Front half of a two-handed robot pendant. x right, y up, z out of the face; z = 0 at the seam.
- Outline, shared with the rear half and symmetrical about x = 0: corners (69, -104), (99, -73), (110, -80), (110, 80), (99, 73); arcs through (136, 0), (0, 124), (0, -91).
- The rear's lip, 2 high, lies 1.35 to 3.2 inside the outline and squeezes a foam seal to 1.4.
- Eight 2.9 mm screws from behind: (±125, 0), (±65, -90), (±52, 96), (±20, 96).
- Display 174 x 136, glued in centrally; 163 x 122 visible.
- Emergency stop, 22 mm thread, at (0, 94).
- Key mat, front face at z = 15.5. Caps 12 square: x = 95 and 110, seven rows down from y = 52.5 at 15 pitch, the top pair one 27 wide rocker; one more at (102.5, -55.5).
- Key board, front at z = 8.5; 2.2 mm screws at (122.5, ±22), (66, ±73).
- 1,000 a year.

Screen, stop and keys all sit in this face, so one ABS moulding holds them in register. The mat's height puts the inside of the face at z = 15.5. A 2.5 mm wall brings the outside to 18 mm, and the sides have 2° of draft.

The window opens outward with sloping edges, so a finger reaches the corners of the screen. Behind it 5.5 mm at the sides and 7 mm above and below remain for the display's glue. The key openings are 12.6 mm at the inside, which gives each cap about 0.3 mm a side. The stop's hole is 22.3 mm.

Round the seam the wall thins to a 1.15 mm skirt. Behind it a rebate, 3.4 mm deep, takes the 2 mm lip and the seal at 1.4 mm. Eight bosses reach down to the seam for the case screws, and four shorter ones stop at the key board. Both grips stand 0.8 mm proud of the face.

The part in CadQuery (millimetres):

```python
"""Pendant front."""

import math
import cadquery as cq

BOARD = 1.6
PENDANT_R = 136
PENDANT_FRONT = 18
PENDANT_WALL = 2.5
PENDANT_DRAFT = 2
PENDANT_EDGE = 3
PENDANT_SIDE = 3.2
PENDANT_SKIRT = 1.15
PENDANT_LIP = 2
SEAM_SEAL_FITTED = 1.4
GRIP_TIP, GRIP_NOTCH, PENDANT_FOOT, PENDANT_ARCH, PENDANT_CROWN = (110, 80), (99, 73), (69, -104), -91, 124
WINDOW = (163, 122)
TOP_PANEL = (156, 12)
STOP_AT = (0, 94)
KEY = 12
KEY_PITCH = 15
KEY_X = 102.5
KEY_TOP = 52.5
KEY_ROWS = 7
LAST_KEY_DROP = 3
PANEL_SLOT, PANEL_SLOT_Y, PANEL_DEPTH = (22, 2), -81, 0.4
KEY_BOARD_Z = 6.9
CASE_SCREWS = [(x * side, y) for x, y in ((125, 0), (65, -90), (52, 96), (20, 96)) for side in (-1, 1)]
KEY_BOARD_SCREWS = [(x, y * side) for x, y in ((122.5, 22), (66, 73)) for side in (-1, 1)]
Z = cq.Vector(0, 0, 1)


def sin(degrees):
    return math.sin(math.radians(degrees))


PENDANT_CEILING = PENDANT_FRONT - PENDANT_WALL
KEYS = [*[(KEY_X + side * KEY_PITCH / 2, KEY_TOP - row * KEY_PITCH) for row in range(KEY_ROWS) for side in (-1, 1)], (KEY_X, KEY_TOP - KEY_ROWS * KEY_PITCH - LAST_KEY_DROP)]
KEY_CAPS = [((KEY_X, KEY_TOP), KEY_PITCH), *[(at, 0) for at in KEYS[2:]]]  # place and extra width: start and stop are the two ends of one rocker
STOP_THREAD = 22
PANEL_PLAY = 0.3


def mirrored(p):
    return -p[0], p[1]


def flipped(p):
    return p[0], -p[1]


def side_edges(corners, middles):
    return [
        cq.Edge.makeThreePointArc(a, middle, b) if middle is not None else cq.Edge.makeLine(a, b)
        for a, middle, b in zip(corners, middles, [*corners[1:], corners[0]])
    ]


def pendant_outline(inset=0, z=0):
    """Two round grips, a lobe above the screen, and an arch between two feet below it."""
    right = [PENDANT_FOOT, flipped(GRIP_NOTCH), flipped(GRIP_TIP), GRIP_TIP, GRIP_NOTCH]
    corners = [cq.Vector(*p, 0) for p in (*right, *map(mirrored, right[::-1]))]
    middles = [None, None, (PENDANT_R, 0), None, (0, PENDANT_CROWN), None, (-PENDANT_R, 0), None, None, (0, PENDANT_ARCH)]
    middles = [middle and cq.Vector(*middle, 0) for middle in middles]
    edges = side_edges(corners, middles)
    inward = [(Z.cross(before.tangentAt(1)), Z.cross(after.tangentAt(0))) for before, after in zip([edges[-1], *edges], edges)]
    corners = [corner + (a + b) * (inset / (1 + a.dot(b))) for corner, (a, b) in zip(corners, inward)]
    middles = [None if middle is None else middle + Z.cross(edge.tangentAt(0.5)) * inset for middle, edge in zip(middles, edges)]
    return cq.Wire.assembleEdges(side_edges(corners, middles)).moved(cq.Location((0, 0, z)))


def drafted_outline(inset, z):
    return cq.Workplane(obj=cq.Solid.makeLoft([pendant_outline(inset), pendant_outline(inset + z * sin(PENDANT_DRAFT), z)], True))


def shell_skin(z):
    """One half of the pendant, with a broken edge."""
    z_edge = z - PENDANT_EDGE
    inset = z_edge * sin(PENDANT_DRAFT)
    rows = ((0, 0), (inset, z_edge), (inset + 0.3 * PENDANT_EDGE, (3 * z + z_edge) / 4), (inset + 0.8 * PENDANT_EDGE, z))
    return cq.Workplane(obj=cq.Solid.makeLoft([pendant_outline(step, height) for step, height in rows], True))


def pad(width, length, z, height, corner, taper):
    """A drafted, rounded rectangle that stands on z, or hangs from it."""
    shrink = 2 * abs(height) * sin(taper)
    ends = [
        cq.Sketch().rect(width - shrink * k, length - shrink * k).vertices().fillet(corner).moved(cq.Location((0, 0, z + height * k)))
        for k in (0, 1)
    ]
    return cq.Workplane().placeSketch(*ends).loft(ruled=True)


def posts(places, d, z, height):
    """Drafted rounds that are d across at z."""
    post = cq.Solid.makeCone(d / 2, d / 2 - abs(height) * sin(1), abs(height), cq.Vector(0, 0, z), cq.Vector(0, 0, height))
    return cq.Workplane().pushPoints(places).eachpoint(lambda loc: post.moved(loc))


def outline_block(inset):
    return cq.Workplane(obj=pendant_outline(inset)).toPending().extrude(PENDANT_FRONT + 2)


def pendant_front_skin():
    """The grips stand a little proud of the face, and the panels above and below the screen are sunk."""
    x, y = WINDOW[0] / 2 + 4, WINDOW[1] / 2 + 4
    width, corner = TOP_PANEL
    front = cq.Workplane(origin=(0, 0, PENDANT_FRONT))
    part = shell_skin(PENDANT_FRONT)

    grips = outline_block(PENDANT_EDGE + 0.5)
    for side in (-1, 1):
        wedge = (
            front.polyline([(side * x, -y + 2), (side * 150, -y - 30), (side * 150, y + 30), (side * x, y - 2)])
            .close()
            .extrude(0.8)
        )
        part = part.union(grips.intersect(wedge))

    face = outline_block(PENDANT_EDGE + 2.5)
    upper = front.moveTo(0, y + 4 + width / 2).rect(width, width).extrude(-PANEL_DEPTH).edges("|Z").fillet(corner)
    lower = (
        front.polyline([(4 - x, -y - 3), (x - 4, -y - 3), (x + 30, -y - 25), (0, -200), (-x - 30, -y - 25)])
        .close()
        .extrude(-PANEL_DEPTH)
    )
    for panel in (upper, lower):
        part = part.cut(face.intersect(panel))

    part = part.cut(pad(*PANEL_SLOT, PENDANT_FRONT, -2 * PANEL_DEPTH, 0.8, 5).translate((0, PANEL_SLOT_Y, 0)))
    part = part.cut(pad(WINDOW[0] + 4, WINDOW[1] + 4, PENDANT_FRONT + 1, -PENDANT_WALL - 1, 2, 35))
    for at, wider in KEY_CAPS:
        part = part.cut(pad(KEY + wider + 0.8, KEY + 0.8, PENDANT_FRONT + 1, -PENDANT_WALL - 1, 2, 1.5).translate((*at, 0)))
    return part.cut(front.moveTo(*STOP_AT).circle((STOP_THREAD + PANEL_PLAY) / 2).extrude(-PENDANT_WALL))


def pendant_front_room():
    """The inside of the front shell, with a rebate for the gasket and the rear one's lip, and bosses for the screws."""
    part = drafted_outline(PENDANT_SIDE, PENDANT_CEILING).union(drafted_outline(PENDANT_SKIRT, PENDANT_LIP + SEAM_SEAL_FITTED))
    for places, d, z, pilot in ((CASE_SCREWS, 6.6, 0, 2.3), (KEY_BOARD_SCREWS, 5.2, KEY_BOARD_Z + BOARD, 1.7)):
        part = part.cut(posts(places, d, PENDANT_CEILING, z - PENDANT_CEILING))
        part = part.union(posts(places, pilot, z, PENDANT_CEILING - z - 0.2))
    return part


result = pendant_front_skin().cut(pendant_front_room())
```
